Behind the row of flasks on a bench extractor stands a cabinet for pumps and hoses; design its front and top. Measure x from the machine's middle, z from the deck and y back from the cabinet's front. End panels stand 897.6 mm apart, reach z 420 and end at y 208.8, where a screwed cover closes the back. Six stations lie at 150 mm pitch. Each needs three M14 hose unions through the top, at y 40 and 35 and 7 mm left and 22 mm right of its centre. Shelf brackets take M4 screws at x ±440, z 230 and 335, and bring 35 N each, 100 mm in front. Trough slides 27 mm high pass at z 70, within 16.2 mm of the left panel and 19 mm of the right. A 26 mm grommet sits at x 250, z 33.5. The deck ends in an upstand at y 20; liquid caught there must get out. Yearly need: 150.

Front and top come from one sheet of 1.2 mm DC01, laser cut and folded, so there is no seam below the hose unions where a leak could enter. It is welded to deck and end panels, then powder coated. Every bend has an inside radius of 1.2 mm.

A 22 mm lip at the back takes three M4 clinch nuts for the cover. A foot 16 mm deep rests on the deck and stops 4 mm short of its upstand. Behind each outer station a slit 50 mm wide and 4 mm high cuts through wall and foot, so that liquid caught by the upstand runs out to the front.

The union holes are 14.6 mm, with 0.6 mm of play for coating. The slide openings are 32 mm high and reach 17.8 mm in from the left panel and 21.8 mm from the right. The bracket screws also get clinch nuts: 35 N × 100 mm over the 105 mm between them pulls the upper one with only about 33 N.

CAD program (OpenSCAD, mm):

```openscad
// Cabinet. Its front lies at y 200 here, and the deck at z 90.

$fn = 96;
eps = 0.01;

// Turns that point z out of a face
UP = [0, 0, 0];
FRONT = [90, 0, 0];
BACK = [-90, 0, 0];

SHEET = 1.2; // every bend has an inside radius of one thickness
PLATE = 2;
PANEL_PLAY = 0.6;
CLINCH_HOLE = 5.4;
HALF = 450;
DEPTH = 410;
INNER = HALF - SHEET;
REAR = DEPTH - SHEET;
WALL_TOP = 60;
SLOPE = 30;
DECK = WALL_TOP + SLOPE;
CABINET_Y = 200;
TOP = 510;
LIP = 22;
DECK_END = CABINET_Y + 20;
WEEP_W = 50; // a slit at the cabinet's foot behind each outer station
WEEP_H = 4;
PITCH = 150;
STATIONS = [for (k = [0:5]) PITCH * (k - 2.5)];
COVER_TOP_SCREWS = [for (x = [-300, 0, 300]) [x, DEPTH, TOP - 13]];
BRACKET_SCREWS = [for (s = [-1, 1], z = [320, 425]) [s * (HALF - 10), CABINET_Y - PLATE, z]];
SLIDE_Z = 160;
SLIDE_H = 27;
WINDOW_H = SLIDE_H + 5; // the slides' openings in the cabinet
WINDOW_X = [-431, 427];
TROUGH_Z = 137;
FLOOR_FALL = 0.6;
CREASE_X = 272;
WELL_X = -22;
OUTLET_DROP = 13;
BULKHEAD_Y = 240;
BULKHEAD = 14; // thread for each tube
PORTS = [for (dx = [-35, -7, 22], x = STATIONS) [x + dx, BULKHEAD_Y, TOP]];
DRAIN_GROMMET_HOLE = 26;

// The drain hose leaves the outlet under the sloping floor
HOSE_DROP = SHEET + OUTLET_DROP;
WALL_DRAIN = [
    CREASE_X + WELL_X * cos(FLOOR_FALL) - HOSE_DROP * sin(FLOOR_FALL),
    CABINET_Y,
    TROUGH_Z + 0.5 - WELL_X * sin(FLOOR_FALL) - HOSE_DROP * cos(FLOOR_FALL)
];

// The section of the folded sheet, y to the right and z up
module folded() {
    difference() {
        offset(r = 2 * SHEET) offset(delta = -2 * SHEET) outline();
        offset(r = SHEET) offset(delta = -2 * SHEET) outline();
        // open between the deck's edge and the rear lip
        translate([DECK_END - 4, DECK - 1])
            square([REAR - DECK_END + 5, TOP - LIP - DECK + 1]);
    }
}

module outline() {
    translate([CABINET_Y, DECK]) square([REAR - CABINET_Y, TOP - DECK]);
}

module window(w, h, r = 1) {
    offset(r = r) square([w - 2 * r, h - 2 * r], center = true);
}

module pierce(places, normal, d, reach = 5) {
    for (p = places)
        translate(p) rotate(normal) translate([0, 0, -reach])
            cylinder(d = d, h = reach + eps);
}

difference() {
    rotate([90, 0, 90]) linear_extrude(2 * INNER, center = true) folded();

    pierce(PORTS, UP, BULKHEAD + PANEL_PLAY);
    pierce(BRACKET_SCREWS, FRONT, CLINCH_HOLE);
    pierce(COVER_TOP_SCREWS, BACK, CLINCH_HOLE);
    pierce([WALL_DRAIN], FRONT, DRAIN_GROMMET_HOLE);

    // the slides pass here
    for (x = WINDOW_X)
        translate([sign(x) * HALF, CABINET_Y, SLIDE_Z]) rotate(FRONT)
            linear_extrude(10, center = true)
                window(2 * (HALF - abs(x)), WINDOW_H, 2);

    // what runs down inside the wall is kept by the deck's upstand, and weeps out here
    for (x = [STATIONS[0], STATIONS[5]])
        translate([x - WEEP_W / 2, CABINET_Y - eps, DECK - eps])
            cube([WEEP_W, DECK_END - CABINET_Y + eps, WEEP_H + eps]);
}
```
